- Body of a robot's wrist joint. Datum: where drive axis z and branch axis x cross.
- Gear: 80 mm across, seated at z −32, entering from −z; twelve M3x20 screws on 74 mm through its 14 mm rim. An 80 mm lip seal sits outside it. The joint's mouth is at z −57.5.
- Shaft: 28 mm seal at z −44 to −40; 32 mm bearing at z −37 to −30, within 0.02 mm of the gear's centre.
- Motor: 52 mm stator from z −13.5, 16 mm long. A plate centred in the same bore rests at z 8.5, with four M2.5 screws on 58 mm.
- Branch face at x 58: takes a 72 mm spigot, 13.5 mm long, that narrows to 70.7 mm past its first 7.5 mm for an O-ring; a 3 mm pin that stands 2.5 mm out of it on the −z side; and sixteen radial M3 screws under a ring 7.4 mm wide.
- A cap closes the +z end. Wires pass from branch to cap.
- Neighbouring links are 84 mm across.
- Peak torque 44 Nm; IP54; 3,000 yearly.

The wires need a way round the motor, so the inside is wider than its openings. That calls for a sand core, and at 3,000 a year for gravity die casting in A356, with T6 before machining for the threads.

The skin is a barrel and a branch, both 84 mm, with 3.5 mm walls. A sleeve 64 mm across stands inside and holds the stator, and the wires run round it.

Seal and gear share one 80 mm bore. It leaves only 2 mm of wall from the mouth to the gear's seat, over 25.5 mm, the price of matching the neighbours. The gear's screws go into a thick bulkhead behind its seat. From there a hub reaches toward the gear and carries shaft seal and front bearing, so one chucking can turn gear seat and bearing seat. The bearing seat opens toward the motor, so a hooked bar must bore it through the 24 mm hole behind the shaft seal.

The cap's end is cut at 28°, which opens the room on one side for plugging wires. A 3.5 mm lip there locates the cap. The branch gets the stepped socket.

The part in FreeCAD (millimetres):

```python
"""Small housing."""

import math
import FreeCAD as App
import Part
from FreeCAD import Vector

PITCH = {2: 0.4, 2.5: 0.45, 3: 0.5, 4: 0.7, 5: 0.8, 6: 1, 8: 1.25}
TAP_DRILL = {2: 1.6, 2.5: 2.05, 3: 2.5, 4: 3.3, 5: 4.2, 6: 5, 8: 6.8}
CLEAR = {2: 2.4, 2.5: 2.9, 3: 3.4, 4: 4.5, 5: 5.5, 6: 6.6, 8: 9}
SUNK_HEAD = {3: (6.72, 2), 4: (8.96, 2.5)}  # ISO 10642: head, key
RUN_OUT = 3  # pitches drilled past a blind thread
LEAD_IN = 0.5
EDGE = 0.3
DOWEL_FIT = 0.02


class Seam:
    """A stepped, finely turned spigot in a bored H7 socket. A pin clocks it, and radial screws under a blue ring clamp it."""
    def __init__(self, d, spigot, fit, band, screw, screw_z):
        self.d = d
        self.spigot = spigot
        self.fit = fit
        self.band = band
        self.screw = screw
        self.screw_z = screw_z

    @property
    def rebate_r(self): return self.d / 2 - REBATE
    @property
    def band_span(self): return -self.screw_z - self.band / 2, -self.screw_z + self.band / 2
    @property
    def nose_r(self): return self.spigot / 2 - NOSE_STEP
    @property
    def groove_z(self): return self.fit + NOSE_LAND + GROOVE_WIDTH / 2
    @property
    def depth(self): return self.groove_z + GROOVE_WIDTH / 2 + GROOVE_LAND
    @property
    def socket_depth(self): return self.depth + END_ROOM


SMALL_SEAM = Seam(d=84, spigot=72, fit=7.5, band=7.4, screw=3, screw_z=5.2)
SEAM_SCREWS, SINK = 16, 0.15
END_ROOM = 0.5
SEAM_PIN = 3
SEAM_PIN_OUT = 2.5
PIN_SLOT_DEPTH = 5
NOSE_STEP, NOSE_ANGLE, NOSE_LAND = 0.6, 20, 2.5
NOSE_CONE = NOSE_STEP / math.tan(math.radians(NOSE_ANGLE))
REBATE = 0.5
RUNNING_GAP = 0.5
GROOVE_WIDTH = 2
GROOVE_LAND = 1.5


class Size:
    """z runs along the axis from the output to the cap, x along the side branch; the origin is where they cross."""
    def __init__(self, seam, mouth, branch, crotch, slant_z, slant, cap_wall, wall, cap_lean, land_d,
                 gear_d, gear_z, gear_length, gear_rim, gear_circle, gear_screw, gear_screw_length,
                 spline_width, journal, stator_d, stator_z, sleeve_d, sleeve_top, plate_screw, pillar_r):
        self.seam = seam
        self.mouth = mouth
        self.branch = branch
        self.crotch = crotch
        self.slant_z = slant_z
        self.slant = slant
        self.cap_wall = cap_wall
        self.wall = wall
        self.cap_lean = cap_lean  # how far the cap's lip stays inside the cap's rim, for the lean of its wall and for play
        self.land_d = land_d
        self.gear_d = gear_d
        self.gear_z = gear_z
        self.gear_length = gear_length
        self.gear_rim = gear_rim
        self.gear_circle = gear_circle
        self.gear_screw = gear_screw
        self.gear_screw_length = gear_screw_length
        self.spline_width = spline_width
        self.journal = journal
        self.stator_d = stator_d
        self.stator_z = stator_z
        self.sleeve_d = sleeve_d
        self.sleeve_top = sleeve_top
        self.plate_screw = plate_screw
        self.pillar_r = pillar_r

    @property
    def r(self): return self.seam.d / 2
    @property
    def bead_r(self): return self.r - self.wall - BEAD
    @property
    def rim_z(self): return RUNNING_GAP - self.mouth
    @property
    def mouth_d(self): return self.land_d + OUTPUT_SEAL_RING
    @property
    def output_z(self): return self.gear_z - self.gear_length
    @property
    def gear_ring(self): return self.gear_circle - 10
    @property
    def gear_thread(self): return self.gear_screw_length - self.gear_rim + 1.5
    @property
    def floor_z(self): return self.gear_z + self.gear_thread + 4.5
    @property
    def bearing_d(self): return BEARINGS[self.journal][1]
    @property
    def hub_r(self): return self.bearing_d / 2 + HUB_WALL
    @property
    def hub_front(self): return self.cam_top + HUB_GAP
    @property
    def relief_r(self): return self.gear_ring / 2 - GROOVE_LAND
    @property
    def spring_z(self): return self.hub_front + SEAL_WIDTH + SPRING_SHELF
    @property
    def well_z(self): return self.gear_z + BULKHEAD
    @property
    def cam_z(self): return self.output_z + 2
    @property
    def cam_top(self): return self.cam_z + self.spline_width + 2


BEARINGS = {12: (6801, 21, 5), 17: (6803, 26, 5), 20: (6804, 32, 7), 25: (6805, 37, 7)}  # bore: number, outside, width
SMALL = Size(
    seam=SMALL_SEAM, mouth=58, branch=58, crotch=7, slant_z=33, slant=28,
    cap_wall=2, wall=3.5, cap_lean=0.3, land_d=70,
    gear_d=80, gear_z=-32, gear_length=26.5, gear_rim=14, gear_circle=74, gear_screw=3, gear_screw_length=20,
    spline_width=7.5, journal=20, stator_d=52, stator_z=-13.5,
    sleeve_d=64, sleeve_top=8.5, plate_screw=2.5, pillar_r=29)
CAP_TOP = 85
TEE_FLAT = 0.4
GASKET_GAP = 1.3
CAP_LIP, BEAD, BEAD_DEPTH = 3.5, 1.5, 3  # the lip that locates the cap, and the bead that it stands on
GEAR_SCREWS = 12
SEAL_WIDTH, SEAL_RING, OUTPUT_SEAL_RING = 4, 8, 10  # a ring is the seal's outside less its bore
FACE_CORD, FACE_GROOVE, FACE_GROOVE_DEPTH = 1, 1.6, 0.75
SPRING_SHELF = 1.5
HUB_WALL, HUB_GAP, BULKHEAD = 3, 3, 8  # the hub reaches into the flexspline, and carries the front bearing close behind the cam
DIAPHRAGM_ROOM = 1.5
PLATE_THREAD = 6
WINDOW_ANGLE = 22.5
X, Y, Z = Vector(1, 0, 0), Vector(0, 1, 0), Vector(0, 0, 1)
UP, DOWN = Vector(0, 0, 1), Vector(0, 0, -1)


def chamfered(corners):
    """The points of an outline whose corners are (r, z), or (r, z, chamfer)."""
    points = []
    for before, here, after in zip(corners[-1:] + corners, corners, corners[1:] + corners[:1]):
        if len(here) == 2:
            points.append(here)
            continue
        for other in (before, after):
            share = here[2] / math.dist(here[:2], other[:2])
            points.append((here[0] + (other[0] - here[0]) * share, here[1] + (other[1] - here[1]) * share))
    return points


def half_section(corners):
    points = [Vector(r, 0, z) for r, z in chamfered(corners)]
    return Part.Face(Part.makePolygon(points + points[:1]))


def turned(corners):
    return half_section(corners).revolve(Vector(0, 0, 0), Z, 360)


def turned_ring(bore, outside, z0, z1):
    return turned([(bore / 2, z0), (outside / 2, z0), (outside / 2, z1), (bore / 2, z1)])


def placed(shape, place):
    return shape.transformed(place.toMatrix())


def behind(place):
    """All the room on the low side of a frame's XY plane."""
    return placed(Part.makeBox(400, 400, 200, Vector(-200, -200, -200)), place)


def polar(r, angle):
    return r * math.cos(math.radians(angle)), r * math.sin(math.radians(angle))


def on_circle(d, count, start=0):
    return [polar(d / 2, start + 360 * k / count) for k in range(count)]


def from_below(z):
    return App.Placement(Vector(0, 0, z), App.Rotation(X, 180))


def drill(part, points, z, direction, d, depth):
    return part.cut([Part.makeCylinder(d / 2, depth, Vector(x, y, z), direction) for x, y in points])


def tap(part, points, z, direction, d, depth):
    part = drill(part, points, z, direction, d, depth)
    return drill(part, points, z, direction, TAP_DRILL[d], depth + RUN_OUT * PITCH[d])


def face_groove(part, place, bore):
    """For an O-ring of this bore."""
    middle = bore + FACE_CORD
    return part.cut(placed(turned_ring(middle - FACE_GROOVE, middle + FACE_GROOVE, -FACE_GROOVE_DEPTH, 0), place))


def gear_holes(s): return on_circle(s.gear_circle, GEAR_SCREWS, 180 / GEAR_SCREWS)


def plate_holes(s): return on_circle(2 * s.pillar_r, 4, WINDOW_ANGLE)


def branch_face(x):
    """A socket's frame: its origin in the end face, z pointing out."""
    return App.Placement(Vector(x, 0, 0), App.Rotation(Y, 90))


def radial(r, angle, z):
    """A frame on a round face, z pointing out."""
    return App.Placement(Vector(0, 0, 0), App.Rotation(Z, angle)) * App.Placement(Vector(r, 0, z), App.Rotation(Y, 90))


def radial_places(seam, socket):
    return [socket * radial(seam.rebate_r, 360 * (k + 0.5) / SEAM_SCREWS, -seam.screw_z) for k in range(SEAM_SCREWS)]


def socket_outline(seam):
    """From the mouth, over the cone, to the floor."""
    r, cone_z = seam.spigot / 2, -seam.fit - END_ROOM
    return [(r + EDGE, 0), (r, -EDGE), (r, cone_z), (seam.nose_r, cone_z - NOSE_CONE), (seam.nose_r, -seam.socket_depth)]


def pin_slot(seam):
    """Open to the bore, with a round end outside it."""
    r, half = seam.spigot / 2, (SEAM_PIN + DOWEL_FIT) / 2
    inner, outer = r - SEAM_PIN_OUT, r + SEAM_PIN_OUT
    a, b, c, d = Vector(inner, -half, 0), Vector(outer, -half, 0), Vector(outer, half, 0), Vector(inner, half, 0)
    wire = Part.Wire([
        Part.LineSegment(a, b).toShape(),
        Part.Arc(b, Vector(outer + half, 0, 0), c).toShape(),
        Part.LineSegment(c, d).toShape(),
        Part.LineSegment(d, a).toShape()])
    return Part.Face(wire).extrude(Vector(0, 0, -PIN_SLOT_DEPTH))


def cut_socket(part, seam, socket):
    """The stepped bore, the groove for the blue ring, the pin's slot and the countersunk holes."""
    r = seam.spigot / 2
    part = part.cut(placed(turned([(0, 0), *socket_outline(seam), (0, -seam.socket_depth)]), socket))
    part = part.cut(placed(turned_ring(2 * seam.rebate_r, seam.d + 8, *seam.band_span), socket))
    part = part.cut(placed(pin_slot(seam), socket))
    head, hole = SUNK_HEAD[seam.screw][0] / 2 + SINK, CLEAR[seam.screw] / 2
    deep = r - seam.rebate_r - 1
    countersunk = turned([(0, deep), (hole, deep), (hole, hole - head), (head + 0.05, 0.05), (0, 0.05)])
    return part.cut([placed(countersunk, place) for place in radial_places(seam, socket)])


def slant_plane(s, lift=0):
    return App.Placement(Vector(0, 0, s.slant_z), App.Rotation(Y, -s.slant)) * App.Placement(Vector(0, 0, lift), App.Rotation())


def cap_lip(s):
    """The lip on the slanted face. It stands square to that face, and so lies off centre to fit the upright cap."""
    slant, top, across = math.radians(s.slant), CAP_LIP - LEAD_IN, s.r - s.cap_wall - s.cap_lean
    centre = Vector((top + GASKET_GAP) / 2 * math.tan(slant), 0, 0)
    ellipse = Part.Ellipse(centre, (across - (top - GASKET_GAP) / 2 * math.sin(slant)) / math.cos(slant), across)
    lip = Part.Face(Part.Wire([ellipse.toShape()])).extrude(Vector(0, 0, CAP_LIP))
    lip = lip.makeChamfer(LEAD_IN, [e for e in lip.Edges if e.CenterOfMass.z > CAP_LIP - 0.01])
    return placed(lip, slant_plane(s))


def tee(s, inset=0):
    """The housing's skin before its ends are cut: a barrel that sweeps into a branch of the same size."""
    r, long = s.r - inset, CAP_TOP + 15
    crotch = s.crotch + inset
    start = r + crotch
    middle = start - crotch * math.sqrt(0.5)

    def at(x, z): return Vector(x, -r, z)

    def line(a, b): return Part.LineSegment(at(*a), at(*b)).toShape()

    outline = Part.Wire([
        line((-r, -long), (r, -long)),
        line((r, -long), (r, -start)),
        Part.Arc(at(r, -start), at(middle, -middle), at(start, -r)).toShape(),
        line((start, -r), (long, -r)),
        line((long, -r), (long, r)),
        line((long, r), (start, r)),
        Part.Arc(at(start, r), at(middle, middle), at(r, start)).toShape(),
        line((r, start), (r, long)),
        line((r, long), (-r, long)),
        line((-r, long), (-r, -long))])
    body = Part.Face(outline).extrude(Vector(0, 2 * r, 0))
    flanks = [e for e in body.Edges if abs(e.CenterOfMass.y) > r - 0.01]
    return body.makeFillet(r - TEE_FLAT, [e for e in flanks if max(abs(e.CenterOfMass.x), abs(e.CenterOfMass.z)) < long - 1])


def housing_room(s):
    """The cored room round the motor sleeve, which leads the wires from the branch to the board"""
    room = tee(s, s.wall)
    room = room.common(behind(branch_face(s.branch - s.seam.socket_depth + LEAD_IN)))
    room = room.common(behind(slant_plane(s, -BEAD_DEPTH)))
    room = room.fuse(Part.makeCylinder(s.bead_r, CAP_TOP + 15)).removeSplitter()
    case_r, well_r = s.mouth_d / 2 + 2.5, s.stator_d / 2 - 1.2
    return room.cut(turned([
        (0, -2 * s.mouth), (case_r, -2 * s.mouth), (case_r, s.floor_z), (s.sleeve_d / 2, s.floor_z, 2), (s.sleeve_d / 2, s.sleeve_top),
        (well_r, s.sleeve_top), (well_r, s.well_z), (0, s.well_z)]))


def gear_side_bores(s):
    """From the rim, over the output seal's seat, to the floor of the gear's. In a wrist the two share one bore"""
    r, z = s.gear_d / 2, s.rim_z
    return [(r + EDGE, z), (r, z + EDGE), (r, s.gear_z)]


def shaft_seal_seat(s):
    r, z = (s.journal + SEAL_RING) / 2, s.hub_front
    return [(r + EDGE, z), (r, z + EDGE), (r, z + SEAL_WIDTH), (s.journal / 2 + 2, z + SEAL_WIDTH)]


def hub_pocket(s):
    """The cored pocket behind the flexspline's diaphragm, from the gear's land to the hub's face."""
    floor = s.gear_z + DIAPHRAGM_ROOM
    return [(s.relief_r, s.gear_z), (s.relief_r, floor, 1), (s.hub_r, floor, 1.5), (s.hub_r, s.hub_front)]


def housing_bores(s):
    """From the output end: the seals' and the gear's seats, the front bearing's (J6) and the stator's. The cam overhangs by 0.45 of the bearings' span,
    so the front bearing's play in its seat, up to 0.0105 mm to a side, alone puts the cam 0.015 mm off centre"""
    seal = shaft_seal_seat(s)
    gear_side = [(0, s.rim_z), *gear_side_bores(s), *hub_pocket(s), *seal, (seal[-1][0], s.spring_z), (s.bearing_d / 2, s.spring_z),
                 (s.bearing_d / 2, s.well_z - EDGE), (s.bearing_d / 2 + 1, s.well_z + 1 - EDGE), (0, s.well_z + 1 - EDGE)]
    motor_side = [(0, s.stator_z), (s.stator_d / 2, s.stator_z), (s.stator_d / 2, s.sleeve_top - EDGE),
                  (s.stator_d / 2 + 1, s.sleeve_top + 1 - EDGE), (0, s.sleeve_top + 1 - EDGE)]
    return gear_side, motor_side


s = SMALL

part = tee(s)
part = part.common(behind(from_below(s.rim_z)))
part = part.common(behind(branch_face(s.branch)))
part = part.common(behind(slant_plane(s)))
part = part.fuse(cap_lip(s)).removeSplitter()
part = part.cut(housing_room(s))
for bore in housing_bores(s):
    part = part.cut(turned(bore))
part = face_groove(part, from_below(s.gear_z), s.gear_ring)
part = cut_socket(part, s.seam, branch_face(s.branch))
part = tap(part, gear_holes(s), s.gear_z, UP, s.gear_screw, s.gear_thread)
part = tap(part, plate_holes(s), s.sleeve_top, DOWN, s.plate_screw, PLATE_THREAD)

result = part.removeSplitter()
Part.show(result)
```
